- The coupling half that stays on a chemical container. Heights are from the neck's top face.
- Neck bore: 24.5 to −6.5, 20.9 to −12.5, 20.6 to −16.3. O-ring 19.5 x 3 in the widest part.
- Nut: M32 x 1.5, turns freely on this body, presses down at 3.3, has a 24.9 hole and ends at 6.3. It must stay captive.
- Socket, coupled: mouth 24.8 from 7.5 up, its edge chamfered 0.3; two jaws, 14.4 to 18.6, reaching to 11.05 from the axis; O-ring 20 x 2.5 in a 24.8 bore at 28.5; guide 20.75 beyond; floor at 41.5.
- Valve: ball of radius 6.36 on a 9 mm hole at the top; skirt 14.3 widening to 14.8.
- Spring holder: enters from below, 15.2 diameter, with a 16.1 snap barb from −11.7 to −11.1.
- 100 N upward on the jaws; 0.3 MPa; acids, 5 to 50 °C.
- 5,000 a year.

PFA stands the acids and can be moulded. Split slides form the latch groove; the spigot with its grooves, the nose and the valve seat are then turned, because seams there would leak.

The spigot follows the neck at 24.3, 20.8 and 20.5. Its O-ring sits on 19.7, which leaves 2.4 mm for a 3 mm cord, a 20% squeeze.

A 30 mm flange, 3.3 thick, takes the nut's pressure. Above it a 25.5 bead keeps the nut captive but free to turn.

The shank is 24.6 to suit the mouth. A groove of 22 diameter takes the jaws, and the collar above it has a square underside, so pull gives no opening force. The collar's upper side slopes down to the 20.6 nose and pushes the jaws apart on entry. The nose tapers to 18.8 at the tip to find the O-ring.

The bore widens from the seat to 15.5 at the bottom, so one core draws out. A 16.3 groove there holds the barb without a thread.

The part in CadQuery (millimetres):

```python
"""Plug body. z runs up from the spigot's lower end; the neck's top face is at z = 16.2."""

from math import radians, tan
import cadquery as cq

DRAFT, BORE_DRAFT = 0.75, 0.5
EDGE = 0.3  # broken edges
PLAY = 0.3  # between the nut's end and the bead
PLUG_GLAND = 4
PLUG_L, TIP_D, TIP_R, TAPER_Z = 57.7, 18.8, 0.8, 52
NOSE_D, NOSE_Z = 20.6, 41.2
COLLAR_D, COLLAR_Z, RAMP_D, RAMP_Z = 24.6, 35.2, 24.5, 38.3
GROOVE_D, GROOVE_Z = 22, 29.3
FLANGE_D, FLANGE_Z, FLANGE_TOP = 30, 16.2, 19.5
BEAD_D, BEAD_L = 25.5, 1.2  # the nut snaps over it
SPIGOT_D, SPIGOT_L, SPIGOT_BORE = 20.5, 4.5, 15.5  # slips into the container neck's 20.6 bore
SPIGOT_STEP, RING_SEAT_D, PILOT_D, PILOT_Z = 20.8, 19.7, 24.3, 14  # O-ring groove, between lands for the neck's 20.9 and 24.5 bores
SPIGOT = [(SPIGOT_D - 2 * EDGE, 0), (SPIGOT_D, EDGE), (SPIGOT_D, SPIGOT_L), (SPIGOT_STEP, SPIGOT_L + 0.15), (SPIGOT_STEP, PILOT_Z - PLUG_GLAND)]
HOLDER_Z = 4.5
HOLDER_GROOVE, HOLDER_GROOVE_W = 16.3, 1.5
NUT_L = 22.5
SEAT_D, SEAT_LAND = 9, 1
SEAT_CONE_D, SEAT_CONE_Z = 11, 1.6  # a flatter cone behind the edge leads the ball in
VALVE_HEAD = 2.7


def draft(length, angle=DRAFT):
    """What the draft adds to a diameter over this length."""
    return 2 * length * tan(radians(angle))


def half_section(*points):
    """Half of a round piece's section, from (diameter, z) points."""
    return cq.Workplane("XZ").polyline([(d / 2, z) for d, z in points]).close()


def seat(bore, face, inward):
    """A valve seat's (diameter, z) points, from its outer face to the valve's bore."""
    points = [(SEAT_D, 0), (SEAT_D, SEAT_LAND), (SEAT_CONE_D, SEAT_CONE_Z), (bore, SEAT_CONE_Z + (bore - SEAT_CONE_D) / 2)]
    return [(d, face + inward * z) for d, z in points]


def plug_bore():
    return half_section(
        (0, PLUG_L), *seat(SPIGOT_BORE - draft(PLUG_L - VALVE_HEAD, BORE_DRAFT), PLUG_L, -1), (SPIGOT_BORE, 0), (0, 0)
    ).revolve(360, (0, 0, 0), (0, 1, 0))


bore, bead, groove = plug_bore(), NUT_L + PLAY, HOLDER_Z + HOLDER_GROOVE_W

# Spigot, O-ring groove, flange, shank, lock groove, collar and nose
body = half_section(
    (0, 0), *SPIGOT, (RING_SEAT_D, PILOT_Z - PLUG_GLAND), (RING_SEAT_D, PILOT_Z), (PILOT_D - 0.1, PILOT_Z),
    (PILOT_D, FLANGE_Z), (FLANGE_D - 0.1, FLANGE_Z), (FLANGE_D, FLANGE_TOP), (COLLAR_D, FLANGE_TOP),
    (COLLAR_D, bead), (BEAD_D, bead), (BEAD_D, bead + EDGE), (COLLAR_D, bead + BEAD_L),
    (COLLAR_D, GROOVE_Z - 1), (GROOVE_D, GROOVE_Z), (GROOVE_D, COLLAR_Z), (COLLAR_D, COLLAR_Z),
    (RAMP_D, RAMP_Z), (NOSE_D, NOSE_Z), (NOSE_D, TAPER_Z), (TIP_D, PLUG_L), (0, PLUG_L),
).revolve(360, (0, 0, 0), (0, 1, 0))
body = body.edges(">Z").fillet(TIP_R)
body = body.edges("%CIRCLE").filter(lambda e: abs(e.Center().z - RAMP_Z) < 0.1).fillet(1.5)

# Seat and valve bore, and the groove for the holder's barb
body = body.cut(bore)
holder_groove = half_section(
    (0, HOLDER_Z), (HOLDER_GROOVE, HOLDER_Z), (HOLDER_GROOVE, groove), (0, groove)
).revolve(360, (0, 0, 0), (0, 1, 0))

result = body.cut(holder_groove)
```
